- One of a pair of posts that hold the axle of an upper track roller above a steel box beam.
- Datum: the roller's axis. The beam's side wall, 5 mm thick, has its top edge 95 below; the post stands against the wall's outer face.
- A sleeve on the axle butts against the post's inner face, and an M16 bolt with a 30 mm washer clamps the post to it.
- The rubber track runs over the post, its inner face 65 above the axis. At the front pair on each side of the machine it bends round the roller, 65 in radius, and runs down to the idler at 51° from level.
- Load: the track's weight with shocks, 1.65 kN down or sideways, shared by the pair. In reverse the track's upper run also carries the drive's pull, 12.2 kN at its peak torque of 2,100 N m on a radius of 172. At the bend this puts 4.6 kN rearward and 9.5 kN down on the front pair.
- Mud packs in around it.
- Eight on each machine, so 1,200 a year.

Sideways force is what sizes this post, because it bends the plate across its thin direction. It is 8 mm S355 and 116 wide. At the beam's top edge the pair sees 1,650 N × 95 mm = 157 N m. Each plate has 1.24 cm³, so the stress is 63 MPa. A 5 mm plate would reach 162 MPa, which is more than I want beside a weld. The drive's pull on the front pair lies in the plane of the plates, where each has 17.9 cm³: 4.6 kN × 95 mm = 437 N m gives 12 MPa, and the 9.5 kN down adds 5 MPa. With the sideways force on top that makes 80 MPa.

The post laps the beam's wall by 50 mm, enough for fillet welds down both edges and along the foot. Its top ends 38 above the axis, 27 below the track, and its upper corners are rounded to 36. The front pair needs that rounding: where the track turns down it passes 10.6 mm from the corner, and a square corner would stand 4 mm into it.

The only hole is 17.5 for the M16 bolt. With 1,200 a year, a flat piece that comes off the laser ready to weld is the cheapest form.

CAD program (FreeCAD, mm):

```python
"""Roller post."""

import FreeCAD as App
import Part
from FreeCAD import Vector

CLEAR = {3: 3.4, 4: 4.5, 5: 5.5, 6: 6.6, 8: 9, 10: 11, 12: 13.5, 16: 17.5, 20: 21}  # clearance holes
CHEEK_T = 8


def round_corners(shape, z, r):
    """Round the two outer corners at height z."""
    edges = [
        e for e in shape.Edges
        if abs(abs(e.CenterOfMass.x) - 58) < 0.01 and abs(e.CenterOfMass.z - z) < 0.01
        and e.BoundBox.YLength > CHEEK_T / 2
    ]
    return shape.makeFillet(r, edges)


p = Part.makeBox(116, CHEEK_T, 183, Vector(-58, -CHEEK_T / 2, -145))
p = round_corners(p, -145, 6)
p = round_corners(p, 38, 36)
p = p.cut(Part.makeCylinder(CLEAR[16] / 2, CHEEK_T + 2, Vector(0, -CHEEK_T / 2 - 1, 0), Vector(0, 1, 0)))

result = p
Part.show(result)
```
